- Joins an actuator's rod to the crank that swings a robot thumb, and anchors the spring that takes up the joint's play.
- Datum: the crank's upper face, with depths measured downwards.
- Crank: aluminium, depth 0 to 9.2, with a 2.00 mm hole right through and a 2.7 mm slot centred at depth 4. Nothing may stand above the upper face.
- Rod eye: in the slot, 2.5 mm thick, with a 2.05 mm bronze bore that must turn freely on the pin. It pushes or pulls with up to 150 N.
- Spring: hook of 0.6 mm wire, 1.8 mm inside the loop, at depth 11.4, pulling sideways with 5.4 to 14.3 N.
- A fixed shelf lies at depth 13.5, and the crank swings above it.
- Greased; indoor use; 1,000 a year.

The rod's eye wears on this pin while the spring bends its free end, so it is 420 stainless, turned, hardened and ground centreless.

The body is 2.02 mm across. It presses into the crank and leaves 0.03 mm in the rod's eye. At 150 N it shears at 150 / (2 × 3.2) = 23 MPa. It runs on below the crank to depth 10.45, because the spring pulls 2.2 mm under the last support: 14.3 × 2.2 = 31 N mm, or 39 MPa in the full section.

Only then does it taper, by depth 10.85, to 1.7 mm, which the hook passes over. The groove is 0.7 mm wide and 1 mm at its root, where the same pull gives 14.3 × 0.35 = 5 N mm, or 51 MPa. A 0.9 mm head keeps the wire on. The tip ends at depth 12.65, 0.85 mm above the shelf.

The grooved end goes in first, led by a short cone. The press bears on the plain end, which finishes flush.

CAD program (CadQuery, mm):

```python
"""Swing pin. z = 0 is its plain end, flush with the crank's upper face; +Z is the brief's depth, so the pin is drawn upside down."""

import cadquery as cq

PIN = 2
PIN_TIGHT = 0.02
SWING_STEM = (1.7, 1, 0.9)
STEM_LENGTH, HOOK_GROOVE = 1.8, 0.7  # length of the stem that the spring hooks on, and its groove's width
STEM_LEAD = (1.7, 0.4)  # a cone behind the stem, across and long, leads the pin in stem first: the press never bears on a groove
SWING_SPRING_Z = 58.6
CRANK_Z = (60.8, 70)

SWING_REACH = CRANK_Z[1] - SWING_SPRING_Z


def stem_end(reach, stem):
    """Where a pin ends whose groove lies at reach."""
    return reach + HOOK_GROOVE / 2 + stem[2]


reach = SWING_REACH
stem = SWING_STEM

(d, root, _), (nose, lead), end, r = stem, STEM_LEAD, stem_end(reach, stem), (PIN + PIN_TIGHT) / 2
shoulder = end - STEM_LENGTH
pin = (
    cq.Workplane("XZ")
    .polyline([
        (0, 0),
        (r, 0),
        (r, shoulder - lead),
        (nose / 2, shoulder),
        (d / 2, reach - HOOK_GROOVE / 2),
        (root / 2, reach - HOOK_GROOVE / 2),
        (root / 2, reach + HOOK_GROOVE / 2),
        (d / 2, reach + HOOK_GROOVE / 2),
        (d / 2, end),
        (0, end),
    ])
    .close()
    .revolve(360, (0, 0), (0, 1))
)

result = pin
```
